This is the first gear of a toy's drive, fixed to a motor shaft that turns at 8,000 rpm. All distances run from the motor's face. The plain steel shaft is 2 mm in diameter and ends at 8.5 mm; the motor's nose ends at 1.6 mm, and the case around it at 3.8 mm. A nylon crown gear with 28 teeth of module 0.5 turns on a crosswise axis at 13 mm, and must run 3.5 times slower. Its teeth lie between 5 and 6.2 mm, with tips 1.75 mm and roots 2.8 mm from the shaft's axis. Another gear on that axis comes as near as 9.9 mm. Torque is 0.6 mN m running and about 1.1 at most, when a clutch slips. The line needs 100,000 a year.

A ratio of 3.5 against 28 teeth leaves 8 teeth, a pitch circle of only 4 mm, on a 2 mm shaft. The problem is the thin ring between the roots and the bore.

A profile shift of 0.3 moves the teeth outward and thickens their feet. The root circle becomes 3.05 mm and the tip 5.2 mm, which clears the crown's roots by 0.2 mm. The bore is an octagon, 1.92 mm across flats, so each flat bites the shaft by 0.04 mm. The flats lie under the gaps, whose floors are flat too and leave 0.54 mm of wall, and the corners under the teeth. Eight narrow bites strain so thin a ring less than a round press fit all round.

It is 4 mm long, from 4.3 to 8.3 mm. That covers the crown's teeth with room for end play, and stays 1.6 mm from the next gear. Moulded acetal runs well on nylon, and the load is small: 1.1 / 2 = 0.55 N at the teeth.

The model, in CadQuery:

```python
"""Motor pinion, along z from its end nearest the motor, which sits 4.3 from the motor's face. PINION_Y counts from the toy's own origin, where that face is at 10."""

import math
import cadquery as cq

TIGHT = 0.08
MODULE, PRESSURE, SHIFT, BACKLASH = 0.5, 20, 0.3, 0.05
MOTOR_TEETH = 8
MOTOR_SHAFT_D = 2
PINION_Y = (14.3, 18.3)


def polar(radius, degrees):
    return radius * math.cos(math.radians(degrees)), radius * math.sin(math.radians(degrees))


def teeth(count, shift, turn=0.0):
    """An involute gear with a tooth at this angle."""
    pitch, pressure = MODULE * count / 2, math.radians(PRESSURE)
    base, root, tip = pitch * math.cos(pressure), pitch + MODULE * (shift - 1.25), pitch + MODULE * (shift + (0.9 if count < 12 else 1))
    involute = lambda angle: math.tan(angle) - angle
    half = lambda r: math.degrees((math.pi / 2 + 2 * shift * math.tan(pressure) - BACKLASH / MODULE) / count + involute(pressure) - involute(math.acos(min(1, base / r))))
    middle = (base + tip) / 2
    outline = cq.Workplane("XY").moveTo(*polar(root, turn - half(base)))
    for k in range(count):
        at = turn + 360 * k / count
        outline = (
            outline.lineTo(*polar(base, at - half(base)))
            .threePointArc(polar(middle, at - half(middle)), polar(tip, at - half(tip)))
            .lineTo(*polar(tip, at + half(tip)))
            .threePointArc(polar(middle, at + half(middle)), polar(base, at + half(base)))
            .lineTo(*polar(root, at + half(base)))
        )
        if k < count - 1:
            outline = outline.lineTo(*polar(root, at + 360 / count - half(base)))
    return outline.close()


result = (
    teeth(MOTOR_TEETH, SHIFT)
    .moveTo(0, 0)
    .polygon(MOTOR_TEETH, (MOTOR_SHAFT_D - TIGHT) / math.cos(math.pi / MOTOR_TEETH))  # a flat bites the shaft under each gap
    .extrude(PINION_Y[1] - PINION_Y[0])
)
```
